A digital readout shows a line of red, glowing characters through an opening in its front panel. This part closes the opening, which is 150 × 17 mm with corners of 1.6 mm radius, in painted aluminium sheet 1.52 mm thick. The characters stand behind the panel, and the operator reads them in a lit room, so unlit segments and the circuit board should disappear. It must not stand proud of the panel, where it would catch a wiping cloth. Only fingers and cleaning load it. Quantity: 200 a year.

Contrast is the real task here. A red filter lets the characters' own light through and dims white room light twice, on its way in and out, so the board behind looks dark. Red acrylic sheet does this without any coating.

The pane is laser cut to 149.5 × 16.5 mm, with the opening's own 1.6 mm corners. That leaves 0.25 mm on each side. A close fit with 0.05 mm would be too tight to drop in: the panel's paint takes about 0.06 mm a side, and the laser can leave the pane 0.1 mm too long. The 0.25 mm also lets the acrylic grow, which over 20 K is 0.14 mm more than the aluminium does, and black silicone fills and hides the gap. At 1.5 mm thick it lies level with the panel's front and does not stand out behind. It is glued in by its edge, so it needs no rim, holes or screws, and the flat outline needs no tool.

CAD program (FreeCAD, mm):

```python
"""Text window."""

import FreeCAD as App
import Part
from FreeCAD import Vector

PANE_T = 1.5
TEXT_WINDOW = (150, 17)
WINDOW_CORNER = 1.6
PANE_GAP = 0.25  # on each side, for paint, the laser's tolerance and growth; silicone fills it


def slab(size, radius, zs):
    box = Part.makeBox(size[0], size[1], zs[1] - zs[0], Vector(-size[0] / 2, -size[1] / 2, zs[0]))
    corners = [e for e in box.Edges if abs(e.tangentAt(e.FirstParameter).z) > 0.99]
    return box.makeFillet(radius, corners)


size = TEXT_WINDOW
t = PANE_T

# centred on the opening; z runs from the pane's back to its front
window = slab((size[0] - 2 * PANE_GAP, size[1] - 2 * PANE_GAP), WINDOW_CORNER, (0, t))

result = window
Part.show(result)
```
